Design the conductor that joins two thyristors and their common terminal on a ceramic plate. Origin at the plate's centre, x across, y along; the plate is 14.4 x 52 mm.

What stands on it:
- a terminal foot, x −5.8 to −1.4, y −23.75 to −16.25;
- a 9 mm square chip pedestal centred at (−1.4, −10.5);
- a bridge's foot, x 1.4 to 5.4, y −3.5 to 1.4, bringing 79 A rms.

Two other conductors share the face: one fills x −6 to 0, y −4 to 4, the other everything from y = 5 upward. Up to 1200 V stands between them and yours, so keep 1 mm away, and 1 mm from the plate's edge. All is covered in gel.

A fault of 11,250 A²s may warm the copper by 50 K at most. The part is brazed down; 100,000 a year.

The three seats and the two neighbours lead to an L. The wide part, x −6 to 6 and y −24.8 to −5, takes the terminal and the pedestal. A leg from x = 1 to 6 runs on to y = 4 for the bridge. Every gap to the other conductors is 1 mm, and the ceramic shows 1.2 mm at its edges.

The leg is the narrowest section, 5 mm wide. In 0.3 mm copper that is 1.5 mm², and the fault heats it by about 25 K. Foil of 0.2 mm would reach 57 K, over the limit. In steady running the short leg loses its heat straight into the ceramic.

I blank it from oxygen-free copper foil and leave it bare for the braze. All corners, including the inner one, have a 0.5 mm radius, which suits the blanking die.

The part in OpenSCAD (millimetres):

```openscad
// Midpoint track.

$fn = 96;

CERAMIC_L = 52;
CERAMIC_W = 14.4;
FOIL_T = 0.3;
// all under gel
MARGIN = 1.2;
TRACK_GAP = 1;
TRACK_R = 0.5;
FOIL_X = CERAMIC_W / 2 - MARGIN;
FOIL_Y = CERAMIC_L / 2 - MARGIN;
// inner edge and half length of the cathode track
ISLAND_X = 0;
ISLAND_Y = 4;
MIDPOINT_TRACK = [
    [-FOIL_X, -FOIL_Y],
    [FOIL_X, -FOIL_Y],
    [FOIL_X, ISLAND_Y],
    [ISLAND_X + TRACK_GAP, ISLAND_Y],
    [ISLAND_X + TRACK_GAP, -ISLAND_Y - TRACK_GAP],
    [-FOIL_X, -ISLAND_Y - TRACK_GAP]
];

// Rounds the outer and inner corners of a profile
module rounded(r) {
    offset(r = r) offset(delta = -r)
        offset(r = -r) offset(delta = r)
            children();
}

linear_extrude(height = FOIL_T)
    rounded(TRACK_R)
        polygon(MIDPOINT_TRACK);
```
